Two flat links, one each side of a clamp arm, join the arm to the drive levers of a toggle. Take the arm's rivet, 3.95 mm across, as datum. The lever joint is a pressed bush of 6.02 mm, 1.5 mm forward and 13.9 mm up. A second 3.95 mm rivet, 9.5 mm forward and 8 mm up, carries the stop bush that ends the stroke. Each link takes 1,260 N of compression between the datum and the lever joint. As it swings, its rear edge passes a fixed eye of 4 mm radius in the same plane; the eye's centre comes within 8.5 mm of the line between those two joints, about 9 mm from the datum. A lever runs 2.15 mm outside the link's inner face. The yearly need is 80, for indoor use.

All three joints lie in one plane, so the link is a flat triangle, laser cut from 2 mm S355. That leaves 0.15 mm to the lever outside. Bearing stress at the datum rivet is 1,260 / (3.95 x 2) = 159 MPa, which S355 takes without hardening. Only the lever joint turns in the link, and it has its own bush.

The metal round the two 4 mm rivet holes has a 4 mm radius. Round the 6 mm bush hole it has 4.5 mm, so 1.5 mm is left to hold the press fit.

The rear edge is hollowed by 0.7 mm with a 16 mm radius. It passes the fixed eye with about 1 mm to spare, where a straight edge would leave half that. The three holes are drilled and reamed in one jig, because their spacing sets where the toggle stops past centre.

CAD program (CadQuery, mm):

```python
"""Link."""

from math import atan2, cos, degrees, radians, sin
import cadquery as cq

LEVER_L, PAST_CENTRE = 29, 2  # the stop may stray 0.5 before the lock is lost
PIVOT_A = (71, 66)
PIVOT_B = (83, 51)
PIVOT_C = (83.5, PIVOT_A[1])
LEVER_LEAN = degrees(atan2(PIVOT_C[0] - PIVOT_B[0], PIVOT_C[1] - PIVOT_B[1])) + PAST_CENTRE
PIVOT_D = (PIVOT_B[0] + LEVER_L * sin(radians(LEVER_LEAN)), PIVOT_B[1] + LEVER_L * cos(radians(LEVER_LEAN)))
SHEET = 2
PIN_D = 4
BUSH_HOLE = 6
BUSH_D = 5.97
ARM_H = 10
LINK_EYE, LINK_BUSH_EYE = 4, 4.5
WAIST, WAIST_R = 0.7, 16  # the link's rear edge is hollowed, and passes the base's eye with 1 to spare
STOP = (PIVOT_C[0] + 9.5, PIVOT_A[1] + ARM_H / 2 + BUSH_D / 2)  # this bush lands on the arm, just past centre
LINK_HOLES = [(x - PIVOT_C[0], z - PIVOT_C[1]) for x, z in (PIVOT_C, PIVOT_D, STOP)]
LINK_BORES = [PIN_D, BUSH_HOLE, PIN_D]


def link_blank():
    top = cq.Vector(*LINK_HOLES[1])
    rearward = cq.Vector(-top.y, top.x).normalized()
    waist = top * 0.5 + rearward * (LINK_EYE - WAIST + WAIST_R)
    blank = cq.Workplane("XY").polyline(LINK_HOLES[::-1]).close().offset2D(LINK_EYE).extrude(SHEET)
    eye = cq.Workplane("XY").moveTo(top.x, top.y).circle(LINK_BUSH_EYE).extrude(SHEET)
    hollow = cq.Workplane("XY").moveTo(waist.x, waist.y).circle(WAIST_R).extrude(SHEET)
    return blank.union(eye).cut(hollow)


link = link_blank()
for place, d in zip(LINK_HOLES, LINK_BORES):
    link = link.cut(cq.Workplane("XY").moveTo(*place).circle(d / 2).extrude(SHEET))

result = link
```
